This part holds a 42 mm gearmotor beside a wheel axle, which it drives by a toothed belt. Datum: the axle's centre line, with y toward the motor and z along the axle.

The motor's axis lies at y = 52.1. Its front face is at z = 75, with a centring boss 25 mm across and 2.5 mm high, and four M4 threads on a 32 mm circle at 45°. Four pillars, 14 mm across and tapped M5, end at z = 79. They stand at x = ±30, y = 24 and 46. The motor's pulley begins at z = 80, with a hub of 23 mm diameter.

At peak the belt pulls the motor toward the axle with 180 N, in the plane z = 93.5. The pulleys must stay in line under that pull. Clean, dry and indoors; eight a year.

Between the motor's face and the pillars there are 4 mm, and the pulley starts 1 mm beyond. A flat 4 mm plate fills that space exactly.

The belt pulls 16.5 mm outside the plate's middle, which gives 180 × 16.5 = 3.0 N·m. The weakest section runs through the outer pillar holes and the motor's bore, where about 43 mm of width is left. It sees about 26 MPa, which is low for 5052-H32 aluminium.

The outline keeps an 8 mm rim round the pillars' axes and tapers to the motor's end. A 25.3 mm bore centres the boss, and four 4.3 mm holes take the motor's screws. Their heads just clear the pulley's hub. The pillars' holes are 5.5 mm.

Laser cutting gives the outline and the bore; the screw holes are drilled. The plate is then tumbled and anodised.

CAD program (CadQuery, mm):

```python
"""Motor bracket."""

import cadquery as cq

BELT_CENTRES, MOTOR_FACE, MOTOR_PCD, MOTOR_HOLE, MOTOR_BOSS = 52.11, 75, 32, 4.3, 25
MOTOR_D = 42
PILLAR_Y = (24, 46)
PILLAR_Z = 30
PILLAR_RIM = 8
MOTOR_BRACKET_T = 4
CLEAR = {3: 3.4, 4: 4.5, 5: 5.5, 6: 6.6, 8: 9}  # clearance holes
PLAY = 0.3  # in cut and printed holes that locate a part
SIDES = (-1, 1)


def both_sides(half):
    """A closed outline from its +x half, which may start and end on the middle line."""
    return [*half, *[(-x, y) for x, y in half[::-1] if x]]


PILLAR_AT = [(s * PILLAR_Z, y) for s in SIDES for y in PILLAR_Y]

wing, (near, far) = PILLAR_Z + PILLAR_RIM, PILLAR_Y
outline = both_sides([(wing, near - PILLAR_RIM), (wing, far + PILLAR_RIM), (MOTOR_PCD / 2, BELT_CENTRES + MOTOR_D / 2 + 1)])

bracket = (
    cq.Workplane("XY", origin=(0, 0, MOTOR_FACE))
    .polyline(outline)
    .close()
    .extrude(MOTOR_BRACKET_T)
    .edges("|Z")
    .fillet(PILLAR_RIM)
)
bracket = bracket.faces(">Z").workplane(origin=(0, 0, 0)).pushPoints(PILLAR_AT).hole(CLEAR[5])
bracket = bracket.faces(">Z").workplane(origin=(0, BELT_CENTRES, 0)).hole(MOTOR_BOSS + PLAY)
bracket = (
    bracket.faces(">Z")
    .workplane(origin=(0, BELT_CENTRES, 0))
    .polarArray(MOTOR_PCD / 2, 45, 360, 4)
    .hole(MOTOR_HOLE)
)

result = bracket
```
